Inside a linear actuator's 29 mm wide channel, this block stands on two guide blocks, holds the ball nut of an 8 mm screw and carries a saddle. From the rail's centreline, midway between the guide blocks and level with their tops: their centres are at ±17.5 mm along the travel, each with four M3 threads 3.5 deep on 15 (along) x 20 mm; the screw axis is 16 up; the nut's body is 18 x 20 mm, its flange 31 high, 20 wide and 4 thick with four M3 holes on a 25 mm circle, 30° off vertical; the saddle's 13 mm groove, 1 deep, has its floor 32 up and M4 screws at -22, -5 and 12; a 4 x 3 mm magnet faces sideways at -17.5, 3.5 up; the channel's lips, 20 mm apart, begin 31 up. A crash brings 250 N along the screw and 28 N·m of roll from the saddle; length with flange is at most 80 mm, and 100 are needed yearly.

Milled 6061 suits a block with accurate seats on three sides and no tooling. The body is 27 mm wide and 30 high, so it clears the channel's walls and lips by 1 mm. It is 70 mm long, 74 with the nut's flange.

The guide blocks' screws must go in from above, so four bays are cut down to a 7 mm ledge. An M3 x 10 then reaches 3 mm into the 3.5 mm threads. Between the bays the block keeps its full width for 12 mm, which stiffens it against roll.

A rib 12.95 mm wide and 2 mm high locates the saddle's groove. The roll tries to tip the saddle over the rib's edge: 28,000 / 6.5 = 4.3 kN, or about 1.4 kN for each of the three M4 screws.

The nut's bore is 18.5 mm, half a millimetre over its body. The nut can therefore settle on the screw's axis before its flange is tightened. A 9.5 mm way lets the screw pass through the rest.

The model, in CadQuery:

```python
"""Nut housing. It stands on the two guide blocks, holds the ball nut, and locates the saddle by its rib.

x runs along the travel toward the nut's flange. z = 0 is the actuator's mounting face, 20 mm under the guide blocks' tops.
"""

from math import cos, radians, sin
import cadquery as cq

PITCH = {2.5: 0.45, 3: 0.5, 4: 0.7, 5: 0.8, 6: 1, 8: 1.25, 12: 1}  # M12 is the fine thread
CLEARANCE = {2.5: 2.9, 3: 3.4, 4: 4.5, 5: 5.5, 6: 6.6}
LEAD_IN = 0.5
SLIP = 0.05  # comes off a spigot or tongue
RAIL_Z = 7
BLOCK_W = 27
BLOCK_H = 13
BLOCK_HOLES = (15, 20)
BLOCK_XS = (-17.5, 17.5)
SCREW_Z = 36
NUT_D = 18
NUT_L = 20
NUT_CIRCLE = 25
NUT_SCREWS = [(NUT_CIRCLE / 2 * sin(radians(a)), NUT_CIRCLE / 2 * cos(radians(a))) for a in (30, 150, 210, 330)]
NUT_SEAT_D = NUT_D + 0.5  # the nut finds the screw's axis in it before its flange is tightened
HOUSING_X0, HOUSING_X1, HOUSING_Z0, HOUSING_Z1 = -33, 37, RAIL_Z + BLOCK_H, 50
RIB_W, RIB_Z, LEDGE_T, BAY_L, BAY_R, SCREW_WAY = 13, 52, 7, 23, 4.5, 9.5
MAGNET_X = BLOCK_XS[0]
MAGNET_Z = 23.5
MAGNET_HOLE = 4.1
SADDLE_SCREW_XS = (-22, -5, 12)


def grid(across, along, at=(0, 0)):
    """The four corners of a hole pattern."""
    return [(at[0] + i * across / 2, at[1] + k * along / 2) for i in (-1, 1) for k in (-1, 1)]


BLOCK_SCREWS = grid(*BLOCK_HOLES)


def tapped(part, points, size, depth):
    """A blind thread; its core hole goes three pitches deeper."""
    return (
        part.pushPoints(points)
        .hole(size, depth)
        .pushPoints(points)
        .hole(size - PITCH[size], depth + 3 * PITCH[size])
    )


def screw_bays():
    """Room for the heads of the guide blocks' screws, on both sides of the rib."""
    return (
        cq.Workplane("XY", origin=(0, 0, HOUSING_Z0 + LEDGE_T))
        .pushPoints(grid(BLOCK_XS[1] - BLOCK_XS[0], RIB_W - SLIP + 3 * BAY_R))
        .rect(BAY_L, 3 * BAY_R)
        .extrude(RIB_Z)
        .edges("|Z")
        .fillet(BAY_R)
    )


length = HOUSING_X1 - HOUSING_X0
housing = (
    cq.Workplane("YZ", origin=(HOUSING_X0, 0, 0))
    .moveTo(0, (HOUSING_Z0 + HOUSING_Z1) / 2)
    .rect(BLOCK_W, HOUSING_Z1 - HOUSING_Z0)
    .moveTo(0, SCREW_Z)
    .circle(SCREW_WAY / 2)
    .extrude(length)
    .moveTo(0, (HOUSING_Z1 + RIB_Z) / 2)
    .rect(RIB_W - SLIP, RIB_Z - HOUSING_Z1)
    .extrude(length)
    .cut(screw_bays())
)

# guide blocks' screws, through the ledges
housing = (
    housing.copyWorkplane(cq.Workplane("XY", origin=(0, 0, HOUSING_Z0 + LEDGE_T)))
    .pushPoints([(middle + x, y) for middle in BLOCK_XS for x, y in BLOCK_SCREWS])
    .hole(CLEARANCE[3], LEDGE_T)
)

# nut's seat with its lead-in, and the flange's screws
housing = (
    housing.copyWorkplane(cq.Workplane("YZ", origin=(HOUSING_X1, 0, 0)))
    .pushPoints([(0, SCREW_Z)])
    .cskHole(NUT_SEAT_D, NUT_SEAT_D + 2 * LEAD_IN, 90, NUT_L + 0.5)
)
housing = tapped(housing, [(y, SCREW_Z + z) for y, z in NUT_SCREWS], 3, 7)

# saddle's screws
housing = (
    housing.copyWorkplane(cq.Workplane("XY", origin=(0, 0, RIB_Z)))
    .pushPoints([(x, 0) for x in SADDLE_SCREW_XS])
    .hole(4, RIB_Z - SCREW_Z)
)

# magnet
housing = (
    housing.copyWorkplane(cq.Workplane("XZ", origin=(0, -BLOCK_W / 2, 0)))
    .pushPoints([(MAGNET_X, MAGNET_Z)])
    .hole(MAGNET_HOLE, 3)
)

result = housing
```
